The shoulder of a robot arm is a fork with a gear on one side; this part is the pivot on the other side, and the cables pass through it. From the cheek's outer face, going inward: the cheek is 12 mm thick with a 67 mm bore, and has six M4 threads on an 88 mm circle, one of them in a steel stop key that lies flush with the face. From another a 3.3 mm hole runs on into the gap between cheek and arm; with its screw out, a gauge pin goes through it to zero the arm. A shaft seal for 55 mm runs from 16.5 to 21.5 mm, and a 50 × 65 × 7 mm bearing from 22 to 29 mm. The bearing's inner ring must slide. The arm swings through 220° at up to 407°/s and loads the pivot with up to 1 kN in running, and with about 50 kN if it hits its end stop. The cable bundle is 17 × 15 mm and bends sharply at both ends. A slit nylon bush with a 0.8 mm wall snaps into the pivot's bore and covers both its edges. Water jets reach the gap between cheek and arm. 1,000 a year.

Strength isn't what sizes this pivot. Even at 50 kN the bending at the inner end of its pilot is 50,000 × 18.5 ÷ 12,600 = 73 MPa. The cables and the seal decide.

I make the bore 38 mm, so the bundle can turn into it with room on every side. The 50 mm journal still has a 6 mm wall. It is ground to 49.97 mm, on which the inner ring slides, and its shoulder leaves the ring 0.5 mm of end room.

A seal lip wears a groove in soft steel, and outside the lip the track stands in water. Blackened C45 rusts there, and the rust cuts the lip. So the part is turned from stainless X46Cr13 (1.4034), induction hardened and ground on the 55 mm track, and left bright.

A 66.97 mm pilot, 7 mm long, centres it in the cheek and has a groove for an O-ring, which shuts the static joint. The gauge pin's hole comes up outside that O-ring, so its screw needs thread sealant, fresh each time it has been out. The flange is 104 mm across and 4 mm thick, with six 4.5 mm holes. All diameters step up toward the flange, so the part goes in from outside.

CAD program (OpenSCAD, mm):

```openscad
// J2 stub, the pivot opposite the gear. z = 0 is the cheek's outer face and z points outward, so depths into the cheek are negative.

$fn = 192;

LEAD = 0.5;  // lead-in chamfer
PLAY = 0.03;
FLOAT = 0.5;  // end room of a sliding bearing ring
CLEAR = 4.5;  // M4
CORD_GROOVE = 1.25;
CORD_ROOM = 2;

// idle bearing, seal and flange
d = 50;
width = 7;
seal_d = 55;
seal_w = 5;
bore = 38;
pilot_d = 67;
flange = 104;
thick = 4;
pcd = 88;
n = 6;

SEAL_GAP = 0.5;
STUB_PILOT = 7;
J2_SEAT = 52;
DRUM_HALF = 36;

// How far the idle bearing's inner face lies from the link's middle.
bearing_level = DRUM_HALF - seal_w - 2 * SEAL_GAP - width;

end = bearing_level - J2_SEAT;
shoulder = end + width + FLOAT;
pilot = pilot_d - PLAY;
journal = d - PLAY;
eps = 0.5;

module body() {
    rotate_extrude()
        polygon([
            // outside
            [journal / 2 - LEAD, end],
            [journal / 2, end + LEAD],
            [journal / 2, shoulder],
            [seal_d / 2 - LEAD, shoulder],
            [seal_d / 2, shoulder + LEAD],
            [seal_d / 2, -STUB_PILOT],
            [pilot / 2 - LEAD, -STUB_PILOT],
            [pilot / 2, -STUB_PILOT + LEAD],
            [pilot / 2, 0],
            [flange / 2, 0],
            [flange / 2, thick - LEAD],
            [flange / 2 - LEAD, thick],
            // bore
            [bore / 2 + LEAD, thick],
            [bore / 2, thick - LEAD],
            [bore / 2, end + LEAD],
            [bore / 2 + LEAD, end]
        ]);
}

module cord_groove(d, z) {
    rotate_extrude()
        translate([d / 2, z - CORD_ROOM / 2])
            square([2, CORD_ROOM]);
}

module screw_holes() {
    for (k = [0 : n - 1])
        rotate([0, 0, 360 * k / n])
            translate([pcd / 2, 0, -eps])
                cylinder(d = CLEAR, h = thick + 2 * eps);
}

// stainless X46Cr13 (1.4034), left bright; the 55 mm seal track is induction hardened and ground
difference() {
    body();
    cord_groove(pilot_d - 2 * CORD_GROOVE, -STUB_PILOT / 2);
    screw_holes();
}
```
